- Two of these hang an equipment tray under a robot, one at each end of the tray; both ends use the same part.
- Datum: z = 0 at the underside of the frame rails, x = 0 midway between them, y = 0 two millimetres outside the tray's end wall, positive toward the tray.
- M6 screws go up into the rails at x = ±130, y = -15.
- The tray is 490 wide. Its end wall reaches from z = -256 to -186, and is joined to the hanger.
- At one end two 16 mm hoses, at x = -70 and -40, and a 6 mm lead at x = 85 pass through at z = -30, with an edge guard round them.
- Load: half of about 24 kg, three times over kerbs. Its centre lies 25 mm to one side of x = 0.
- Spray; hands reach in for service. 600 a year.

A single bent sheet closes the tray's end and carries it. It is laser cut from 2 mm DC01 and folded once: a 26 mm flange turns outward under the rails, so its screws can be driven from below with the tray in place.

The wall hangs 221 mm down and overlaps the tray by 35 mm for the weld. It is 478 mm wide, which keeps it 6 mm inside the tray's sides.

The screw nearer the load's centre bears 12 × 9.81 × 3 × (130 + 25) / 260 = 211 N, 15 mm from the fold. If only 50 mm of sheet helps, that is 95 MPa.

One slot, 200 × 30 mm, passes hoses and lead together and still leaves 13 mm of sheet below the flange. The cut edges are broken by 0.3 mm for the hands. The sheet is welded to the tray bare, then both are powder coated together.

CAD program (build123d, mm):

```python
"""Belly hanger. Hangs from the rails at z = 0; its outer face is y = 0."""

from build123d import *

EDGE_BREAK = 0.3  # brushed onto the cut edges of the large sheets that a hand meets
DECK_Z = 400
DECK_T = 4
LADDER = (40, 60)
LADDER_Z = DECK_Z - DECK_T - LADDER[1]
RAIL_X = 130
BELLY = (490, 240)
BELLY_Z = 80
BELLY_T = 2
BELLY_LIP = 70
BELLY_FLANGE = 26
BELLY_SCREW = 135
BELLY_SLOT = (200, 30)
HOSE_Z = 306
CLEAR = {3: 3.4, 4: 4.5, 5: 5.5, 6: 6.6, 8: 9, 10: 11, 12: 13.5}
DOWN = (Align.CENTER, Align.CENTER, Align.MAX)


def outline(points, radii=None, plane=Plane.XY):
    """A polygon whose corners are rounded by radii, a dictionary of corner number and radius."""
    with BuildSketch(plane) as sketch:
        Polygon(*points, align=None)
        for k, r in (radii or {}).items():
            fillet(sketch.vertices().sort_by_distance(points[k])[0], r)
    return sketch.sketch


def strip(points, t, r, plane=Plane.XY):
    """The section of a bent sheet: one face runs through points, the metal lies to their left, r is the inner radius."""
    near = [Vector(p) for p in points]
    ways = [(b - a).normalized() for a, b in zip(near, near[1:])]
    lefts = [Vector(-w.Y, w.X) for w in ways]
    far = [p + (a + b) * (t / (1 + a.dot(b))) for p, a, b in zip(near, lefts[:1] + lefts, lefts + lefts[-1:])]
    radii = {}
    for k, (a, b) in enumerate(zip(ways, ways[1:]), 1):
        radii[k], radii[2 * len(near) - 1 - k] = (r + t, r) if a.cross(b).Z > 0 else (r, r + t)
    return outline([(p.X, p.Y) for p in near + far[::-1]], radii, plane)


def holes(places, d, depth):
    """Holes that go down from each place."""
    with Locations(*places):
        Cylinder(d / 2, depth, align=DOWN, mode=Mode.SUBTRACT)


def break_edges(sheet, t, size, welded=()):
    """Chamfers the cut edges on both faces of a sheet of thickness t, all but welded ones and the ends of relief slits; size 0 leaves them as cut."""
    if size:
        cut = [face for face in sheet.faces() if 2 * face.area < t * sum(edge.length for edge in face.edges())]
        rims = [edge for face in cut for edge in face.edges() if edge.length > t + size and edge not in welded]
        chamfer([edge for face in sheet.faces() if face not in cut for edge in face.edges() if edge in rims], size)


edge = EDGE_BREAK

with BuildPart() as hanger:
    extrude(strip([(-BELLY_FLANGE, -BELLY_T), (0, -BELLY_T), (0, BELLY_Z + BELLY_LIP / 2 - LADDER_Z)], BELLY_T, BELLY_T, Plane.YZ), BELLY[0] / 2 - 3 * BELLY_T, both=True)
    with BuildSketch(Plane.XZ):
        with Locations((0, HOSE_Z - LADDER_Z)):
            SlotOverall(*BELLY_SLOT)
    extrude(amount=-BELLY_T, mode=Mode.SUBTRACT)
    holes([(x, BELLY[1] / 2 - BELLY_SCREW) for x in (-RAIL_X, RAIL_X)], CLEAR[6], BELLY_T)
    break_edges(hanger, BELLY_T, edge)

result = hanger.part
```
